A raised red visor gives a toy robot its stern look. It lies in front of the head, frames two lit eyes and meets slime running down from above.

Datum: head centre; x left, y back, z up.
- Head skin: ABS, an oval turned about x, 90 wide and 78 across. It is a little fuller than an ellipse: (x/45)^2.15 + (r/39)^2.15 = 1, with r the distance from the x axis.
- Sockets in the head, 2.95 mm across at the bottom: x 0, z −9, bottom at y −33; and x ±31, z 11.5, bottoms at y −22.
- The lenses' rear flanges lie on a sphere of radius 82.4 centred at y 41.3. Their fronts fill the eye shapes, about x ±10.6 to ±29.6 and z −11.4 to 5.8, less 0.1 all round.
- Slime from above may not run behind the piece to the eyes.
- The outline sweeps up to points beyond the head's sides.
- No fixing shows in front.
- 100,000 a year.

Since the lenses already lie on a sphere, the mask takes the same one: outer radius 85, thickness 2.6. Its back then sits flat on the lens flanges.

I mould it in red ABS, which cements well to the head. Three pegs, 2.85 across at their tips and thicker toward the mask, enter the sockets and place it; none comes through to the front. Solid pegs would be about 3 thick where they meet a wall of 2.25, so the front would be likely to sink over each peg and show its place. Each peg therefore has a core hole from its tip to the mask's back, 1.5 across at the tip and a little narrower inside. The ring that meets the wall is then 0.8 to 0.95 thick, under half the wall. The pins that form the holes are slender, up to 12 long, but they end level with the mask's back, out of the main flow.

Against slime, a thin shelf runs behind the top edge, from x −33 to 33, and reaches back to within 0.05 of the head's skin. Cement closes that gap. The shelf is lowest in the middle, so slime gathers there and runs over the front.

The field is sunk by 0.35 inside a raised border about 1.2 wide, which sharpens the outline without paint. Eyes, pegs and shelf all run along the pull, so the mould needs no slides. Its parting follows the curve, and the gate is at the lower edge.

The part in FreeCAD (millimetres):

```python
"""Mask."""

import math

import FreeCAD as App
import Part
from FreeCAD import Vector

FRONT = -1
LEFT, RIGHT = 1, -1
RIB_DRAFT = 0.6
LINE_DEEP = 0.35
HEAD_HALF, HEAD_R, HEAD_N = 45, 39, 2.15
MASK_R, MASK_Y, MASK_T = 85, 41.3, 2.6
MASK = [(0, -15), (10, -15.5), (22, -17), (30.5, -16.5, 1.5), (40, 1.5), (42.5, -1, 0.5), (49, 13), (55.5, 21.5, 1), (53, 23, 1), (46.5, 20),
        (43.5, 21.3, 0.8), (22, 14), (0, 8)]
MASK_PEGS = [(0, -9, -33), (31, 11.5, -22), (-31, 11.5, -22)]  # x, z and the y of the tip
MASK_PEG_CORE_D = 1.5  # core holes keep the front from sinking over the pegs
EYE = [(10.6, -9.5), (12.5, -11.2), (20, -11.4), (27.5, -10.8), (29.6, -8.5), (28, -2), (23.5, 4), (18, 5.8), (13, 3.8), (10.6, -2)]
BROW = [(0, 6.3), (22, 12.4), (33, 16.3)]  # a shelf behind the mask's top edge is glued to the crown and sheds the slime


def tan(angle):
    return math.tan(math.radians(angle))


def polar(radius, angle):
    """A point at that angle from the second axis toward the first."""
    return radius * math.sin(math.radians(angle)), radius * math.cos(math.radians(angle))


def spot(point, axis, level):
    """A sketch point in space. Sketches square to x are (y, z), to y (x, z), to z (x, y)."""
    u, v = point[:2]
    return Vector(*{"x": (level, u, v), "y": (u, level, v), "z": (u, v, level)}[axis])


def flipped(points):
    return [(-p[0], *p[1:]) for p in reversed(points)]


def mirrored(points):
    """A whole outline from its half at u >= 0."""
    return list(points) + [p for p in flipped(points) if p[0]]


def oval(half_u, half_v, n=2.0, count=16):
    """Points round an oval; n is 2 for an ellipse and more for a fuller one."""
    power = lambda value: math.copysign(abs(round(value, 9)) ** (2 / n), value)
    fine = [(half_u * power(u), half_v * power(v)) for u, v in (polar(1, k / 2) for k in range(721))]
    return spaced(fine, count + 1)[:-1]


def spaced(points, count):
    """That many points at even steps along a line of points."""
    run = [0.0]
    for a, b in zip(points, points[1:]):
        run.append(run[-1] + math.dist(a, b))
    return [between(run, points, run[-1] * k / (count - 1)) for k in range(count)]


def between(keys, points, key):
    k = min(max(sum(value <= key for value in keys) - 1, 0), len(keys) - 2)
    return tuple(a + (b - a) * (key - keys[k]) / (keys[k + 1] - keys[k]) for a, b in zip(points[k], points[k + 1]))


def shifted(before, point, after, by):
    """A corner with both of its sides moved to the right by that much, and how it turns."""
    a = (Vector(*point[:2]) - Vector(*before[:2])).normalize()
    b = (Vector(*after[:2]) - Vector(*point[:2])).normalize()
    move = Vector(a.y + b.y, -a.x - b.x, 0) * (by / (1 + a.dot(b)))
    return point[0] + move.x, point[1] + move.y, math.copysign(1, a.cross(b).z)


def grown(points, by):
    """A closed outline moved outward; a third number is that corner's radius."""
    by *= math.copysign(1, sum(a[0] * b[1] - a[1] * b[0] for a, b in zip(points, points[1:] + points[:1])))
    moved = [shifted(points[k - 1], p, points[(k + 1) % len(points)], by) for k, p in enumerate(points)]
    return [(u, v, max(p[2] + turn * by, 0.1) if len(p) > 2 and p[2] else 0) for p, (u, v, turn) in zip(points, moved)]


def strip(points, width):
    """The outline of a band along an open line of points."""
    past = lambda a, b: (2 * a[0] - b[0], 2 * a[1] - b[1])
    line = [past(points[0], points[1]), *points, past(points[-1], points[-2])]
    edge = lambda by: [shifted(*line[k:k + 3], by)[:2] for k in range(len(points))]
    return edge(width / 2) + edge(-width / 2)[::-1]


def spline(points, **options):
    curve = Part.BSplineCurve()
    curve.interpolate(Points=points, **options)
    return curve.toShape()


def loop(points, axis, level, smooth=False):
    """A closed wire: straight sides with round corners, or one smooth curve."""
    at = [spot(p, axis, level) for p in points]
    if smooth:
        return Part.Wire([spline(at, PeriodicFlag=True, Parameters=[float(k) for k in range(len(at) + 1)])])
    ends, edges = [], []
    for k, p in enumerate(points):
        a, b = (at[k - 1] - at[k]).normalize(), (at[(k + 1) % len(at)] - at[k]).normalize()
        radius = p[2] if len(p) > 2 else 0
        if not radius:
            ends.append((at[k], None, at[k]))
            continue
        half = math.acos(max(a.dot(b), -1)) / 2
        reach = radius / math.tan(half)
        middle = at[k] + (a + b).normalize() * (radius / math.sin(half) - radius)
        ends.append((at[k] + a * reach, middle, at[k] + b * reach))
    for (start, middle, end), following in zip(ends, ends[1:] + ends[:1]):
        if middle is not None:
            edges.append(Part.Arc(start, middle, end).toShape())
        edges.append(Part.LineSegment(end, following[0]).toShape())
    return Part.Wire(edges)


def pad(points, axis, start, end, draft, smooth=False):
    """An outline drawn at start and pushed to end. It narrows by the draft, and widens if that is negative."""
    first = loop(points, axis, start, smooth)
    if not draft:
        return Part.Face(first).extrude(spot((0, 0), axis, end - start))
    return Part.makeLoft([first, loop(grown(points, -abs(end - start) * tan(draft)), axis, end, smooth)], True, True)


def rod(point, axis, start, end, d, draft):
    """A round post or hole of diameter d at start."""
    a, b = spot(point, axis, start), spot(point, axis, end)
    length = abs(end - start)
    return Part.makeCone(d / 2, d / 2 - length * tan(draft), length, a, b - a)


def inset_line(points, inset, count=121):
    """Points along a smooth rising line (r, z), moved inward by inset."""
    line = spline([Vector(r, z, 0) for r, z in points])
    places = [line.getParameterByLength(line.Length * (k / (count - 1))) for k in range(count)]
    fine = [(line.valueAt(place), line.tangentAt(place)) for place in places]
    return [(p.x - inset * way.y, p.y + inset * way.x) for p, way in fine]


def barrel(points, side, inset=0.0):
    """Half of a round body about z, from its smooth outline (r, z); inset gives the same skin further in."""
    line = [Vector(round(r, 6) * side, 0, z) for r, z in spaced(inset_line(points, inset), 14)]
    back = [line[-1], Vector(0, 0, line[-1].z), Vector(0, 0, line[0].z), line[0]]
    edges = [spline(line)] + [Part.LineSegment(a, b).toShape() for a, b in zip(back, back[1:])]
    return Part.Face(Part.Wire(edges)).revolve(Vector(0, 0, 0), Vector(0, 0, 1), 180)


EGG = oval(HEAD_R, HEAD_HALF, HEAD_N, count=48)[23:0:-1]


def egg(side, inset):
    body = barrel(EGG, side, inset)
    body.rotate(Vector(0, 0, 0), Vector(0, 1, 0), 90)
    return body


def visor(inset):
    """The sphere on which mask and lenses lie."""
    return Part.makeSphere(MASK_R - inset, Vector(0, MASK_Y, 0))


def eye_blank(hand):
    return pad(EYE if hand == LEFT else flipped(EYE), "y", -25, -50, 0, True)


def make_mask():
    pegs = [rod((x, z), "y", tip, -50, 2.85, -RIB_DRAFT).cut(rod((x, z), "y", tip, -50, MASK_PEG_CORE_D, RIB_DRAFT)) for x, z, tip in MASK_PEGS]
    brow = pad(strip(flipped(BROW[1:]) + BROW, 0.9), "y", -16, -50, -RIB_DRAFT).cut(egg(FRONT, -0.05))
    mask = pad(grown(mirrored(MASK), 0.2), "y", -15, -45, RIB_DRAFT).common(visor(0))
    mask = mask.cut(pad(grown([point[:2] for point in mirrored(MASK)], -1.2), "y", -5, -50, 0).cut(visor(LINE_DEEP)))
    mask = mask.cut(visor(MASK_T).cut([*pegs, brow]))
    return mask.cut([eye_blank(hand) for hand in (LEFT, RIGHT)])


result = make_mask()
Part.show(result)
```
